We need the foremost cross member of a dog crate's base, 100,000 a year. It lies on the floor across the crate and ties the two sides of the base together.

Heights are from the floor, widths from the centre line. On the left, 3.8 mm rails run lengthwise at 248.4 mm out, 35 and 83.5 mm up. On the right they are 241.0 mm out, 35 and 72.75 mm up. The member joins the outer face of all four. Lengthwise runners of 3.8 mm rest on it, with their axes 5.4 mm up, at 51, 153 and 240 mm each side.

A loose steel sleeve, 40 mm long, must turn round it at the centre. The sleeve's bore is 4.8 mm and its outside 6.4 mm, and it must not lift the crate off the floor. A 230 N dog stands above. Expect urine and washing. The crate is electrocoated as a whole once it is put together.

The member lies on the floor, so the dog's weight presses it down and hardly bends it. One S355 wire of 3.8 mm does the whole job: it fits loosely inside the sleeve's 4.8 mm bore, and a CNC bender makes it in one pass. Bare S355 would rust under urine, so it relies on the crate's electrocoat.

Both ends turn up outside the rails, with a 4.5 mm bend radius, and run 2 mm past the upper rail's axis, so every crossing can be resistance welded. The two upturns differ in height because the rails do.

Flat on the floor, the wire's axis would be 1.9 mm up, and a sleeve of 3.2 mm outside radius would foul the ground. So the middle rises by 1.4 mm, to 3.3 mm. The raised part is straight for about 55 mm, enough for the 40 mm sleeve, and ramps down by 40 mm each side, before the first runners at 51.

CAD program (OpenSCAD, mm):

```openscad
// Front floor wire.

$fn = 96;

HEAVY = 3.8;
LIGHT = 3.0;
BEND = 1.5;  // centre-line bend radius of the raised middle, in wire diameters
TIGHT_R = 4.5;  // centre-line bend radius of the upturns, in mm
OVER = 2;  // a wire runs on past its last crossing
BURR = 0.5;  // and its cut ends are chamfered
SINK = 0.3;
// From a heavy wire to one welded on it
ON_HEAVY = (HEAVY + HEAVY) / 2 - SINK;
ON_LIGHT = (HEAVY + LIGHT) / 2 - SINK;
CLIP_SPAN = 9.5;
DOOR_TILT = 80;
PLAIN_TILT = 60;
DOOR_OUT = CLIP_SPAN * sin(DOOR_TILT);
PLAIN_OUT = CLIP_SPAN * sin(PLAIN_TILT);
PLAIN_DROP = CLIP_SPAN * cos(PLAIN_TILT);
DOOR_HINGE_Z = 83.5;
PLAIN_HINGE_Z = 77.5;
SIDE_Y = 239;
PLAIN_IN = 2 * ON_LIGHT;
PLAIN_Y = SIDE_Y - PLAIN_IN;
FLOOR_Z = HEAVY / 2;
HINGE_RAILS = [
    [-SIDE_Y - DOOR_OUT, DOOR_HINGE_Z],
    [PLAIN_Y + PLAIN_OUT, PLAIN_HINGE_Z - PLAIN_DROP]
];
// The front floor wire keeps its sleeve off the floor
SLEEVE_LIFT = 1.4;
LIFT_YS = [28, 40];
SLEEVE_Z = FLOOR_Z + SLEEVE_LIFT;

start = HINGE_RAILS[0] + [-ON_HEAVY, OVER];
end = HINGE_RAILS[1] + [ON_HEAVY, OVER];

// Corners in the YZ plane, each with its bend radius
bends = [
    [start[0], FLOOR_Z, TIGHT_R],
    [-LIFT_YS[1], FLOOR_Z, BEND * HEAVY],
    [-LIFT_YS[0], SLEEVE_Z, BEND * HEAVY],
    [LIFT_YS[0], SLEEVE_Z, BEND * HEAVY],
    [LIFT_YS[1], FLOOR_Z, BEND * HEAVY],
    [end[0], FLOOR_Z, TIGHT_R]
];
points = [start, for (b = bends) [b[0], b[1]], end];

function along(angle) = [cos(angle), sin(angle)];
function heading(from, to) = atan2(to[1] - from[1], to[0] - from[0]);

// Stations round one corner, each [centre, heading, wire radius]
function bend(before, at, after, radius) =
    let (
        into = heading(before, at),
        turn = heading(at, after) - into,
        side = sign(turn),
        reach = radius * tan(abs(turn) / 2),
        bend_start = at - reach * along(into),
        centre = bend_start + side * radius * along(into + 90),
        steps = ceil(abs(turn) / 360 * $fn)
    )
    [for (i = [0:steps])
        let (angle = into + turn * i / steps)
        [centre - side * radius * along(angle + 90), angle, HEAVY / 2]];

// Round wire skinned over its stations
module wire(stations) {
    n = $fn;
    last = len(stations) - 1;
    vertices = [
        for (s = stations, j = [0:n - 1])
            let (
                t = 360 * j / n,
                p = s[0] + s[2] * sin(t) * along(s[1] + 90)
            )
            [s[2] * cos(t), p[0], p[1]]
    ];
    sides = [
        for (i = [0:last - 1], j = [0:n - 1])
            let (k = (j + 1) % n)
            [i * n + j, i * n + k, (i + 1) * n + k, (i + 1) * n + j]
    ];
    start_cap = [for (j = [n - 1:-1:0]) j];
    end_cap = [for (j = [0:n - 1]) last * n + j];
    polyhedron(points = vertices, faces = concat([start_cap], sides, [end_cap]));
}

down = heading(start, points[1]);
up = heading(points[len(points) - 2], end);

wire([
    [start, down, HEAVY / 2 - BURR],
    [start + BURR * along(down), down, HEAVY / 2],
    for (i = [0:len(bends) - 1])
        each bend(points[i], points[i + 1], points[i + 2], bends[i][2]),
    [end - BURR * along(up), up, HEAVY / 2],
    [end, up, HEAVY / 2 - BURR]
]);
```
